This replaceable piece, 60 a year plus spares, forms the inside of a laser cladding nozzle: the beam passes down through it, up to 6 mm across near the tip, and powder runs down outside it, to cross the beam's axis about 7 mm below the tip. Heights count up from the nozzle's tip: the outer cone round it has an inner wall of 5 mm radius at 2 mm, widening straight to 24 mm at 38 mm. The water-cooled holder above has a flat underside at 38 mm, a 28 mm pilot down to 35.5 mm and an M24 × 1 male thread that ends at 28.5 mm, with a 16 mm bore; the piece must come off with a common spanner once the outer cone is removed, and reflected laser light heats it.

It loses its heat mainly upward into the holder, so it is copper, with a flat top face that pulls up tight on the holder's underside. A 28 mm recess centres it there and the M24 × 1 thread only clamps. The recess is 2.8 mm deep, down to 35.2 mm height, which leaves 0.3 mm under the pilot's end. At 2.5 mm, exactly the pilot's length, a pilot slightly long, or a recess slightly shallow, would hold the top face off the holder and spoil the way out for the heat.

The throat is 7 mm, leaving half a millimetre round the widest beam. Above 7 mm height the bore opens to the holder's 16 mm, since the beam is wider there too.

Outside, a straight taper runs from 8.5 mm diameter at the lip to 35 mm. Carried on, it meets the axis 6.8 mm under the tip, and the outer cone's wall meets it at 7.5 mm, so the powder crosses between. The gap narrows steadily to 1.1 mm at the lip.

The lip is 0.75 mm thick and stops 3 mm inside the tip, where the outer cone shields it. Two flats, 32 mm apart on the wide end, take a spanner. All else is turned.

CAD program (FreeCAD, mm):

```python
"""Inner cone."""

import FreeCAD as App
import Part
from FreeCAD import Vector

POWDER_ROOF = 38
TIP_THREAD, TIP_THREAD_Z, TIP_PILOT, TIP_D, TIP_FLATS = (24, 1), (28.5, 35.5), 28, 35, 32
THROAT, THROAT_Z, TIP_LIP, TIP_KNEE = 7, (3, 7), 0.75, 33.5
TIP_FLOOR = TIP_THREAD_Z[0] - 1.5 * TIP_THREAD[1]
TIP_PLAY = 0.3  # under the pilot's end, so that the top face seats first
NECK_BORE = 16


def spun(profile):
    """A body of revolution from corners (diameter, height)."""
    path = [Vector(d / 2, 0, h) for d, h in profile]
    face = Part.Face(Part.makePolygon(path + path[:1]))
    return face.revolve(Vector(0, 0, 0), Vector(0, 0, 1), 360)


def make_inner_cone():
    """The beam runs through it, and the powder down the gap round it."""
    (d, _), (low, high), (lip, throat) = TIP_THREAD, TIP_THREAD_Z, THROAT_Z
    cone = spun([(THROAT, lip), (THROAT + 2 * TIP_LIP, lip), (TIP_D, TIP_KNEE), (TIP_D, POWDER_ROOF),
                 (TIP_PILOT, POWDER_ROOF), (TIP_PILOT, high - TIP_PLAY), (d, high - TIP_PLAY), (d, low),
                 (d + 0.4, low), (d + 0.4, TIP_FLOOR), (NECK_BORE, TIP_FLOOR), (THROAT, throat)])
    width = TIP_D - TIP_FLATS / 2
    flats = [Part.makeBox(width, 2 * TIP_D, POWDER_ROOF, Vector(x, -TIP_D, 0))
             for x in (-TIP_D, TIP_FLATS / 2)]  # for a spanner
    return cone.cut(flats).removeSplitter()


result = make_inner_cone()
Part.show(result)
```
